Behind the brow guard of a face shield, each of the visor's turning locks needs something that keeps it captive and draws it inward, so that it clicks shut and stays shut. Measured inward from the guard's inner face, the lock's 4 mm stem ends at 0.5 mm, a groove 2.6 mm in diameter runs from there to 2.5 mm, and a tapered barb 4.2 mm across follows; the hole in the guard is 4.3 mm. Two of the five locks on each shield sit in the end one of three such holes, which run into each other at a pitch of 3.8 mm. When the lock is turned it pulls outward by a further 0.4 mm, and the yearly need is 500,000 pieces.

One piece can be both the clip and the spring if it is elastic. I mould it in TPU of Shore 95 A, since its 2.6 mm bore must stretch by 62% to pass the 4.2 mm barb.

It is a round button, 10 mm across, with a 2 mm floor that fills the groove. A dish 0.8 mm deep leaves a lip 1.4 mm wide, and only this lip touches the guard. Where three holes run into each other, about a sixth of the lip spans the next hole, and the rest still bears. The groove starts 0.5 mm from the guard, so the 0.8 mm lip, which itself hardly gives, makes the floor bow by 0.3 mm, and this always pulls the lock in. I estimate about 14 N, to be tested.

Turning the lock adds 0.4 mm. That makes 0.7 mm, still within the dish's depth, so the floor does not hit the guard. The shape has no undercut and lies wholly in one mould half.

The model, in CadQuery:

```python
"""Lock retainer. Shore 95 A: stretches over the lock's barb. Only its lip bears on the guard, so it is the spring that draws the lock in. z = 0 is the floor's face on the barb; the lip points up, toward the guard."""

import cadquery as cq

RETAINER_D = 10
RETAINER_LIP = 1.4
RETAINER_DISH = 0.8
GROOVE_D = 2.6
GROOVE_L = 2

result = (
    cq.Workplane("XY")
    .circle(RETAINER_D / 2)
    .extrude(GROOVE_L + RETAINER_DISH)
    .faces(">Z")
    .workplane()
    .cboreHole(GROOVE_D, RETAINER_D - 2 * RETAINER_LIP, RETAINER_DISH)
)
```
